The rolling head hangs from this member; everything else bolts to it. Origin: swivel axis and tool axis, x forward, z up. Positions are x/y.

Below, at z 137:
- two size 15 rails, y ±41, x -60 to 280, M4 from -40 every 60
- nose: M8 at 292/±45, 258/±9, 276/±9; 6 mm dowels 292/±30
- screw bearing: M8 -284/±36, dowels -284/±24
- feed stops: M5 -72/±39, ±51

Above: hanger beam, 50 wide, x -86 to 304, M8 at -74, 63, 177, 289; tail roof, M4 -348/±35.

Rear plate at x -363: M6 y ±50, z 147. The nose's brow ends at x 302.

Sides, y ±60, z 145: covers, M4 at -60, 41, 146; grips and stop station, M6 at -206, -150, -122, -98, 216, 272.

Peak thrust of 8 kN pushes the nose forward at z 0. Keep it light. 25 a year.

The thrust acts 147 mm below the middle of a 20 mm plate, so it bends the spine with about 1.18 kN m between saddle and nose. The weakest section is near x 259, where two sunk screw holes and two rail threads leave about 95 mm of width below and 90 mm above; the stress there is about 190 MPa. 6061-T6 yields at some 240 MPa or more and weighs a third of steel, which counts at the end of an arm.

I mill it from thicker plate to 665 x 120 x 20 mm. Underneath stands a land, 67 mm wide and 2 high, from x -60 to 230. Both rails are pushed against its edges, so they come out parallel without measuring. Land and dowel holes are cut in one set-up, to line up nose and screw bearing with the rails. The dowel holes are 6.03 mm, a sliding fit.

The M8 and M5 heads sink 9 mm into the top, so the hanger beam can lie flat over the four at y ±9. The threads in the edges are drilled in a jig.

The part in CadQuery (millimetres):

```python
"""Spine."""

import cadquery as cq

SIDES = (-1, 1)
PITCH = {3: 0.5, 4: 0.7, 5: 0.8, 6: 1, 8: 1.25, 10: 1.5, 12: 1.75}
CLEAR = {3: 3.4, 4: 4.5, 5: 5.5, 6: 6.6, 8: 9, 10: 11, 12: 13.5}
SINK = {4: 8, 5: 10, 6: 11, 8: 15}
PLATE = 12
HEAD_W = 120
HEAD_TOP = 157
SPINE_T = 20
HEAD_REAR = -375
BROW_X = 302
SPINE_Z = HEAD_TOP - SPINE_T
REAR_X = HEAD_REAR + PLATE
NOSE_X = 292
TONGUE_SCREWS = [(x, y * 9) for x in (258, 276) for y in SIDES]
BEAM_SCREWS = (-74, 63, 177, 289)
MINI_Y = 41
MINI_FROM = -60
MINI_SCREWS = [20 + 60 * k for k in range(6)]
RAIL_LAND = ((MINI_FROM, 230), MINI_Y - 15 / 2, 2)  # both rails are pushed against this land of the spine
DOWEL_SLIP = 6.03  # the dowels are pressed into one piece and slide into the other
THRUST_X = (-300, -268)
THRUST_MID = sum(THRUST_X) / 2
SPINE_SCREWS = [(NOSE_X, y * 45) for y in SIDES] + [(THRUST_MID, y * 36) for y in SIDES]
SPINE_DOWELS = [(NOSE_X, y * 30) for y in SIDES] + [(THRUST_MID, y * 24) for y in SIDES]
END_STOP_X = -72
END_STOP_Y = 45
END_STOP_SCREW = 6
REAR_SCREWS = [(y * 50, SPINE_Z + 10) for y in SIDES]
TAIL_SCREWS = [(-348, y * 35) for y in SIDES]
SIDE_Z = 145
SIDE_SCREWS = [(146, SIDE_Z), (41, SIDE_Z), (-60, SIDE_Z)]
GRIP_X = (244, -178)
GRIP_FOOT = 28
STATION_X = 68
STATION_PITCH = 24
STATION_SCREWS = [(GRIP_X[1] + STATION_X + k * STATION_PITCH / 2, SIDE_Z) for k in SIDES]


def tap(d, plane, spots, depth):
    """A blind thread, with its core drilled three pitches deeper."""
    core = round(d - PITCH[d] + 0.01, 1)
    thread = cq.Workplane(plane).pushPoints(spots).circle(d / 2).extrude(depth)
    return thread.union(cq.Workplane(plane).pushPoints(spots).circle(core / 2).extrude(depth + 3 * PITCH[d]))


GRIP_SCREWS = [(x + k * GRIP_FOOT, SIDE_Z) for x in GRIP_X for k in SIDES]
END_STOP_SCREWS = [(END_STOP_X, y * END_STOP_Y + k * END_STOP_SCREW) for y in SIDES for k in SIDES]

# each plane looks into the material
underside = cq.Plane(origin=(0, 0, SPINE_Z), xDir=(1, 0, 0), normal=(0, 0, 1))
top = cq.Plane(origin=(0, 0, HEAD_TOP), xDir=(1, 0, 0), normal=(0, 0, -1))
rear = cq.Plane(origin=(REAR_X, 0, 0), xDir=(0, 1, 0), normal=(1, 0, 0))
flank = cq.Plane(origin=(0, HEAD_W / 2, 0), xDir=(1, 0, 0), normal=(0, -1, 0))

(land_from, land_to), land_y, land_t = RAIL_LAND
land = cq.Workplane("XY", origin=(land_from, 0, SPINE_Z - land_t)).box(
    land_to - land_from, 2 * land_y, land_t, centered=(False, True, False)
)

spine = (
    cq.Workplane("XY", origin=(REAR_X, 0, SPINE_Z))
    .box(BROW_X - REAR_X, HEAD_W, SPINE_T, centered=(False, True, False))
    .union(land)
    .copyWorkplane(cq.Workplane("XY", origin=(0, 0, HEAD_TOP)))
    .pushPoints([(x, 0) for x in BEAM_SCREWS])
    .hole(8)
    .pushPoints(SPINE_SCREWS + TONGUE_SCREWS)
    .cboreHole(CLEAR[8], SINK[8], 9)
    .pushPoints(END_STOP_SCREWS)
    .cboreHole(CLEAR[5], SINK[5], 9)
    .pushPoints(SPINE_DOWELS)
    .hole(DOWEL_SLIP)
)

spine = (
    spine.cut(tap(4, underside, [(MINI_FROM + x, side * MINI_Y) for x in MINI_SCREWS for side in SIDES], 11))
    .cut(tap(4, top, TAIL_SCREWS, 9))
    .cut(tap(6, rear, REAR_SCREWS, 15))
)

for holes in (tap(4, flank, SIDE_SCREWS, 9), tap(6, flank, GRIP_SCREWS + STATION_SCREWS, 12)):
    spine = spine.cut(holes).cut(holes.mirror("XZ"))

result = spine
```
